The casing is the upper body of a pool robot and carries its doors, outlet and lifting handle. Measure from the robot's centre, x across, y along the travel, z up from the floor. It stands on a frame rim at z 98.5, held by 5 mm screws from below at x -126, 7 and 126, y -128, and at the same places turned half round. Two doors meet it at y ±41 and hinge on 5 mm pins at y ±141, z 101.2. A 67 mm pump cylinder comes up through the middle; its outlet cover fills x -51 to 68 and has screws at x -42 and 60. A cable guide needs a 19 mm hole at x -67. The handle's 14.6 mm pins enter the sides at z 214 and must shift up to 42 mm either way along y. Inside each side a sprung catch holds the pin in its place along y: its 34 mm wide button is pressed down 8.8 mm from above to free the pin, and its retainer snaps into two windows at y ±21, z 188.5. Lifting puts 100 N on each pin. Sun and chlorinated water; 20,000 a year.

Years of sun rule out ABS for an outer skin, so I mould this in ASA with 3 mm walls. The whole top is one piece: a band between the doors, four legs, and a sill under each door. The mould can reach the sills because it closes through the door openings, and side slides form the handle's slots.

Each slot is 99 x 15 mm, in a thickened housing that spreads the pin's 100 N. That load runs down the legs, so the outer sill screws stand right beside them in bosses webbed to the sill's wall. Four of them share 200 N, 50 N each on average.

A 1.8 mm lip reaches 3.2 mm under each door's edge. Without it the pump would draw water in round the doors and past the filters. Along the outlet cover, x -51 to 68, a bare seam 0.8 to 1.4 mm wide would let unfiltered water in through some 130 mm² at each door. So the lip runs on there, borne by 2.5 mm walls on the deck's edges. They end 0.2 mm under the cover's 2.5 mm shell, and the cover still lifts off with the doors shut. A notch at x -18 to 18 makes room for the door's latch, which is 34 mm wide. At the notch 36 x 1.4 mm of seam, 50 mm² at each door, still lets unfiltered water in. So do the seams at the cover's two ends, 81 x 0.8 mm or 65 mm² each, because the space under the cover is open to the pump's suction at the notches. The deck for the outlet cover is sunk, so the cover lies flush with the band.

CAD program (build123d, mm):

```python
"""Casing."""

import math
from functools import cache
from build123d import *

WALL, THIN = 3.0, 2.5
DRAFT, RIB_DRAFT = 1.0, 0.6
PILOT = 0.8  # core hole over the size of a thread-forming screw
HINGE_Y, HINGE_Z = 141, 101.2
PIVOT_Z = 214
LIP_Z = 98.5
SUPPORT_SCREW_X, SILL_SCREW_Y = 7, 128
SILL_SCREWS = (-126, 126, SUPPORT_SCREW_X)  # the outer two stand by the casing's legs, which bring the handle's pull down
CORNER_X = 147
PROFILE_MIDDLE = [(132, 97, 0), (197, 124, 13), (161, 191, 210), (111, 254, 13), (0, 270, 380)]
PROFILE_CORNER = [(132, 88, 0), (169, 115, 13), (127, 192, 210), (85, 248, 13), (0, 255, 380)]
FLANK_ROWS = [(55, 168.9, 150), (80, 168.4, 148), (105, 167.9, 145), (130, 167.5, 139), (155, 167.1, 129), (180, 166.2, 116),
              (205, 160.8, 103), (230, 149, 93), (255, 133, 85), (280, 114, 80)]  # z, half width, y where the corner facet begins
FACET_SLOPE, CASING_Z, BAND_Y = 0.65, 86, 41
DOOR_EDGE = [(BAND_Y, 290, 0), (BAND_Y, 253, 6), (52.6, 242, 10), (56, 205, 80), (60, 172, 9), (83, 171.5, 0), (110, 137.5, 70), (119, 112, 225),
             (124, 88.5, 7), (140, 86, 0)]
DOOR_GAP = 0.6
NOTCH_X = 120
LATCH_HALF = 18  # half the notch in the lip for a door's latch
REBATE_W, REBATE_T, SEAM_PLAY = 3.5, 2, 0.2  # the lip that a shut door lies on
CHANNEL_Z, CHANNEL_FALL = 253, 0.7
ARCH = [(95, 60, 0), (91, 144, 25), (0, 171.5, 25)]
DECK_FROM, DECK_TO, DECK_Z, GRILLE_SCREWS = -51, 68, 243, (-42, 60)
DUCT_R = 31
GATE_Z = 264.3
RELIEF_X = -67
RELIEF_HOLE = 19
SLOT_Y, SLOT_H, HOUSING_X = 49.5, 15, 165.5
WINDOW_Y, WINDOW_Z = 21, 188.5
CATCH_X = 152.4
CATCH_HALF = 29.4
PRESS_HALF = 17
PRESS_TOP = 243.4
WELL_Z = 225.15
STEM_X = 138.5
STEM_T = 3
CATCH_TRAVEL = 8.8
LEDGE_Z = 203.8
SIDE = Plane.YZ
PLAN = Plane.XY
CUT, KEEP = Mode.SUBTRACT, Mode.INTERSECT
HALF_TURN = [Location(), Location((0, 0, 0), (0, 0, 180))]


def slope(degrees):
    return math.tan(math.radians(degrees))


def sketch(corners, plane=PLAN, at=0.0):
    """A face through corners (u, v) or (u, v, radius), on the plane moved by at."""
    points, ends, edges = [Vector(c[0], c[1]) for c in corners], [], []
    for k, (corner, point) in enumerate(zip(corners, points)):
        radius = corner[2] if len(corner) > 2 else 0
        back, on = (points[k - 1] - point).normalized(), (points[(k + 1) % len(points)] - point).normalized()
        half = math.acos(max(-1, min(1, back.dot(on)))) / 2
        if radius:
            run = radius / math.tan(half)
            ends.append((point + back * run, point + (back + on).normalized() * radius * (1 / math.sin(half) - 1), point + on * run))
        else:
            ends.append((point,))
    for here, there in zip(ends, ends[1:] + ends[:1]):
        if len(here) == 3:
            edges.append(Edge.make_three_point_arc(*here))
        if (there[0] - here[-1]).length > 1e-4:
            edges.append(Edge.make_line(here[-1], there[0]))
    return Face(Wire(edges)).moved(plane.offset(at).location)


def inset(corners, gap):
    """The same corners, gap further inside."""
    points, out = [Vector(c[0], c[1]) for c in corners], []
    hand = math.copysign(1, sum(a.cross(b).Z for a, b in zip(points, points[1:] + points[:1])))
    for k, (corner, point) in enumerate(zip(corners, points)):
        a, b = (point - points[k - 1]).normalized(), (points[(k + 1) % len(points)] - point).normalized()
        moved = point + Vector(-a.Y - b.Y, a.X + b.X) * (hand * gap / (1 + a.dot(b)))
        radius = corner[2] if len(corner) > 2 else 0
        out.append((moved.X, moved.Y, radius and max(radius - gap * hand * math.copysign(1, a.cross(b).Z), 0.3)))
    return out


def both(half):
    """The right half of an outline, from the bottom up, with its mirror image."""
    return [*half, *((-c[0], *c[1:]) for c in reversed(half) if c[0])]


def span(u0, u1, v0, v1, radius=0):
    return [(u0, v0, radius), (u1, v0, radius), (u1, v1, radius), (u0, v1, radius)]


def oblong(w, h, radius=0, u=0, v=0):
    return span(u - w / 2, u + w / 2, v - h / 2, v + h / 2, radius)


def drafted(corners, plane, start, end, draft=DRAFT):
    """Two sketches for a loft: the outline at start, and the same drawn in by the draft at end."""
    return [sketch(corners, plane, start), sketch(inset(corners, abs(end - start) * slope(draft)), plane, end)]


def prism(corners, plane, start, end, draft=DRAFT):
    if not draft:
        return Solid.extrude(sketch(corners, plane, start), plane.z_dir * (end - start))
    return Solid.make_loft([face.outer_wire() for face in drafted(corners, plane, start, end, draft)], ruled=True)


def peg(d, plane, u, v, start, end, draft=RIB_DRAFT):
    """A boss or core pin, d across at start and drawn in toward end."""
    base = Plane(plane.from_local_coords((u, v, start)), x_dir=plane.x_dir, z_dir=plane.z_dir * math.copysign(1, end - start))
    length = abs(end - start)
    return Solid.make_cone(d / 2, d / 2 - length * slope(draft), length, base) if draft else Solid.make_cylinder(d / 2, length, base)


def pilot(size, plane, u, v, mouth, floor):
    """The cored hole for a thread-forming screw."""
    return peg(size * PILOT + abs(floor - mouth) * slope(RIB_DRAFT), plane, u, v, mouth, floor)


def twice(*shapes):
    """Each shape, and the same half a turn about z."""
    return [shape.moved(turn) for shape in shapes for turn in HALF_TURN]


def left_and_right(*shapes):
    return [*shapes, *(shape.mirror(Plane.YZ) for shape in shapes)]


@cache
def crown(depth):
    """Top, front and chin of the body, depth under its skin."""
    wires = []
    for x in range(-180, 181, 45):
        share = (x / CORNER_X) ** 2
        half = [(130, 58, 0), *(tuple(a + (b - a) * share for a, b in zip(m, c)) for m, c in zip(PROFILE_MIDDLE, PROFILE_CORNER))]
        wires.append(sketch(inset(both(half), depth), SIDE, x).outer_wire())
    return Solid.make_loft(wires)


@cache
def flanks(depth):
    """Sides and corner facets of the body, depth under its skin."""
    wires = []
    for k, (z, x, y) in enumerate(FLANK_ROWS):
        below, above = FLANK_ROWS[max(k - 1, 0)], FLANK_ROWS[min(k + 1, len(FLANK_ROWS) - 1)]
        lean = math.hypot(1, (above[1] - below[1]) / (above[0] - below[0]))
        knee = x - y * slope(0.7)
        quarter = [(knee, y, 22), (knee - FACET_SLOPE * 90, y + 90, 0)]
        half = [*((u, -v, r) for u, v, r in reversed(quarter)), (x, 0, 2500), *quarter]
        wires.append(sketch(inset(both(half), depth * lean), PLAN, z).outer_wire())
    return Solid.make_loft(wires)


CHANNEL = Location((0, -BAND_Y, CHANNEL_Z), (CHANNEL_FALL, 0, 0))  # the floor of the finger channel at the door's edge
BROW = CHANNEL * Location((0, -39, 0.3), (8, 0, 0))  # further out over the door it falls away


def channel(depth, half=30, place=CHANNEL):
    """The finger channel that runs from the outlet cover out over a door, and widens on its way."""
    floor, top = (both([(half + 22 + wider + depth / 2, -110, 0), (half + wider + depth / 2, back, 0)]) for wider, back in ((0, depth / 2), (41, 11 + depth)))
    return Solid.make_loft([sketch(floor, PLAN, -depth).outer_wire(), sketch(top, PLAN, 17 - depth).outer_wire()], ruled=True).moved(place)


@cache
def body(depth):
    with BuildPart() as solid:
        add(crown(depth))
        add(flanks(depth), mode=KEEP)
        if not depth:
            fillet([crease for crease in new_edges(crown(0), flanks(0), combined=solid.part) if crease.position_at(0.5).Z > 92], 4)
        add(twice(channel(depth)), mode=CUT)
        add(twice(channel(depth, 40, BROW)), mode=CUT)
    return solid.part


def door_room(gap):
    """What the front door takes of the body, seen from the side."""
    corners = [(-y, z, r) for y, z, r in DOOR_EDGE] + [(-140, 70, 0), (-230, 70, 0), (-230, 290, 0)]
    return prism(inset(corners, gap), SIDE, -185, 185, 0)


def handle_housing():
    """The ribbed frame on the casing's side round the handle's slot and catch."""
    with BuildPart() as housing:
        outline = both([(SLOT_Y + THIN, 204, 10), (SLOT_Y + THIN, 240, 12), (24, 241, 4), (20, 243, 0)])
        loft(drafted(outline, SIDE, HOUSING_X, 132, -RIB_DRAFT), ruled=True)
        for way in (1, -1):
            pocket = [(way * 20.5, 224.5, 0), (way * SLOT_Y, 224.5, 0), (way * SLOT_Y, 237.5, 9), (way * 20.5, 238.4, 0)]
            ribs = [prism(oblong(1.3, 24, 0, way * (26 + 5.2 * k), 231), SIDE, HOUSING_X - 1, 130, -RIB_DRAFT) for k in range(4)]
            add(prism(pocket, SIDE, HOUSING_X, 131, RIB_DRAFT).cut(*ribs), mode=CUT)
        add(body(WALL / 2), mode=CUT)
        # Ledges that stop the catch's wings and guide its ends, and a shelf for the wall that guides its stem
        add([prism(span(way * (CATCH_HALF + 0.25), way * 40, LEDGE_Z, 207.5), SIDE, 160, CATCH_X, 0) for way in (1, -1)])
        add(prism(span(-12, 12, WELL_Z - THIN, WELL_Z + 1), SIDE, 152, STEM_X + STEM_T + 0.25, 0))
    return housing.part


def button_well(gap=0.0):
    """The room for the catch's button, open upward."""
    half = PRESS_HALF + 0.25 + gap
    return prism(span(134, 170, -half, half), PLAN, WELL_Z - gap, 244, -RIB_DRAFT)


def well_walls():
    """One behind the button's skirt, one before its stem."""
    top, guide = PRESS_TOP - 3 - CATCH_TRAVEL, STEM_X + STEM_T + 0.25
    return [prism(span(160, 162.5, -19, 19), PLAN, WELL_Z - 1, top), prism(span(guide, guide + THIN, -12, 12), PLAN, WELL_Z, top, RIB_DRAFT)]


def casing_windows():
    """What the side slide cuts through the casing."""
    windows = [prism(oblong(2 * SLOT_Y, SLOT_H, 7.3, 0, PIVOT_Z), SIDE, 146, 170, -RIB_DRAFT)]
    for way in (1, -1):
        windows.append(prism(oblong(3.6, 3.1, 0, way * (WINDOW_Y - 0.6), WINDOW_Z), SIDE, 158, 170, 0))
        windows.append(prism(oblong(6.5, 5, 0, way * WINDOW_Y, WINDOW_Z), SIDE, 163.5, 170, 0))
    return windows


SILL = both([(NOTCH_X - 0.5, -147, 2), (NOTCH_X - 0.5, -135, 0), (140, -135, 0), (152, -119, 0), (161, -119, 0), (165, -117.2, 0), (165, -114.5, 0)])
SILL_TOP = both([(20, -160, 0), (90, -162, 0), (170, -162, 0), (170, -114.5, 0)])
SILL_Z = 111


def sill():
    """The ledge under a door: an inverted channel with the hinge cradles and the screw bosses."""
    with BuildPart() as ledge:
        loft(drafted(SILL, PLAN, SILL_Z, LIP_Z), ruled=True)
        hollow = both([(NOTCH_X - 3.2, -144.4), (NOTCH_X - 3.2, -132.4), (138.6, -132.4), (150, -117.1)])
        loft(drafted(hollow, PLAN, LIP_Z, SILL_Z), ruled=True, mode=CUT)
        add([prism(SILL, PLAN, SILL_Z, SILL_Z + THIN, 0), prism(SILL_TOP, PLAN, SILL_Z, SILL_Z + THIN, 0) & body(WALL + SEAM_PLAY)])  # the shut door's chin lies under its edge
        extrude(sketch(oblong(2 * NOTCH_X - 5, 2.3, 0, 0, -145.55), PLAN, LIP_Z - 2.2), 2.2)  # apron over the frame's lip
        add([peg(9.5, PLAN, x, -SILL_SCREW_Y, LIP_Z, SILL_Z + 1, -RIB_DRAFT) for x in SILL_SCREWS])
        add([prism(oblong(7, 3, 0, x, -SILL_SCREW_Y - 4), PLAN, LIP_Z, SILL_Z + 1, -RIB_DRAFT) for x in SILL_SCREWS[:2]])  # webs to the wall
        add([pilot(5, PLAN, x, -SILL_SCREW_Y, LIP_Z, SILL_Z + 0.6) for x in SILL_SCREWS], mode=CUT)
        cradle = [(-HINGE_Y - 2.8, 95, 0), (-HINGE_Y + 2.8, 95, 0), (-HINGE_Y + 2.7, HINGE_Z + 2.7, 2.6), (-HINGE_Y - 2.7, HINGE_Z + 2.7, 2.6)]
        add(left_and_right(prism(cradle, SIDE, NOTCH_X - 8, NOTCH_X + 1, 0)), mode=CUT)
    return ledge.part


def deck(gap, half_width):
    """The outlet cover's plan, gap longer at each end."""
    return span(DECK_FROM - gap, DECK_TO + gap, -half_width, half_width)


def casing_side():
    """The right half of the band between the doors. A rebate follows each door's inside, so that the pump draws no water past its edge; it runs out above the sill."""
    right = prism(span(LATCH_HALF - 1, 200, -130, 130), PLAN, CASING_Z, 280, 0)
    root = prism(oblong(-2 * DECK_FROM, 2 * BAND_Y + 4), PLAN, DECK_Z, 280, 0)  # joins the lip to the deck's walls
    rebate = (door_room(-3) - door_room(REBATE_W)) & prism(oblong(400, 228), PLAN, 80, 285, 0)
    with BuildPart() as side:
        add(body(0) & right)
        add(body(WALL).cut(*twice(rebate), root), mode=CUT)
        add(body(WALL + REBATE_T), mode=CUT)
        add([(room & prism(span(0, 184, -140, 140), PLAN, 75, 285, 0)) - body(WALL + SEAM_PLAY) for room in twice(door_room(-DOOR_GAP / 2))], mode=CUT)
        extrude(sketch(both(ARCH), SIDE), 180, mode=CUT)
        add(twice(prism(span(-200, -121.2, 70, 99), SIDE, -180, 180, 0)), mode=CUT)
        add(handle_housing())
        add([*casing_windows(), button_well()], mode=CUT)
        add(well_walls())
    return side.part


@cache
def make_casing():
    with BuildPart() as casing:
        add(twice(casing_side(), sill()))
        # Sunken deck under the outlet cover
        add(prism(deck(2.7, BAND_Y - 0.9), PLAN, DECK_Z, 270, -DRAFT) & body(WALL / 2))
        # Its opening spares the lip along each door and the wall that bears it, up to the cover's shell, but not at the latches
        rim = prism(span(LATCH_HALF, 80, BAND_Y - 0.9 - THIN, 60), PLAN, DECK_Z, 275)
        spared = [block & body(THIN + SEAM_PLAY) for block in left_and_right(rim, rim.mirror(Plane.XZ))]
        add(prism(deck(0.2, 55), PLAN, DECK_Z + THIN, 275, -DRAFT).cut(*spared), mode=CUT)
        add([peg(8.5, PLAN, x, 0, DECK_Z, DECK_Z - 8) for x in GRILLE_SCREWS])
        add([peg(2 * DUCT_R + 6, PLAN, 0, 0, DECK_Z - 1, 255, 0), *(pilot(4, PLAN, x, 0, DECK_Z + WALL, DECK_Z - 9) for x in GRILLE_SCREWS)], mode=CUT)
        add(peg(RELIEF_HOLE, PLAN, RELIEF_X, 0, 250, 270, 0), mode=CUT)
        extrude(sketch(oblong(-2 * RELIEF_X, 60), PLAN, GATE_Z), 3, mode=CUT)  # a flat for the gate
    return casing.part


result = make_casing()
```
